A robot's elbow turns on a hollow post in two sealed ball bearings, 20 × 32 × 7 mm. A locknut on the post clamps both inner rings toward a shoulder. This part lies between those rings, so that the clamping force does not pass through the balls.

- The post is 20 mm in diameter where the part sits.
- The inner rings' end faces run from the post to about 23.8 mm in diameter.
- A separate ring, 10 mm long, keeps the outer rings apart. Its bore is 28.6 mm, and it turns round this part.
- The bearings need a light preload, set by the difference between the two lengths.
- Allow 3 kN from the locknut.
- The space is sealed and dry.
- 100 a year.

This is a plain sleeve, but its length sets how the joint feels. It is nominally 10 mm, like the ring between the outer races. Bearings of this size with normal clearance have some 0.05 to 0.1 mm of axial play, so for each joint I measure the pair: with the inner ring pressed lightly toward the spacer's side, its face stands a little proud of the outer ring's. The spacer is faced shorter than the 10 mm ring by the sum of both steps and a further 0.02 mm, so the locknut draws the inner rings together, takes out the play and leaves a light preload.

I turn it from 6061 tube. The bore is 20.1 mm, so it slips over the post and does not steer the bearings. The outside is 23.5 mm, which stays within the inner rings' faces and clear of the seals. Chamfers of 0.2 mm keep burrs off the faces.

The weakest place is the end face inside the chamfers, from 20.5 to 23.1 mm in diameter, or 89 mm². At 3 kN it carries 34 MPa, which aluminium bears easily, so steel would only add weight to the arm.

The part in CadQuery (millimetres):

```python
"""Elbow spacer."""

import cadquery as cq

ELBOW_BEARING = (20, 32, 7)
ELBOW_RING = 10


def spacer_ring(outer, bore, height):
    return (
        cq.Workplane("XY")
        .circle(outer / 2)
        .circle(bore / 2)
        .extrude(height)
        .edges("%CIRCLE")
        .chamfer(0.2)
    )


bearing = ELBOW_BEARING
length = ELBOW_RING

result = spacer_ring(bearing[0] + 3.5, bearing[0] + 0.1, length)
```
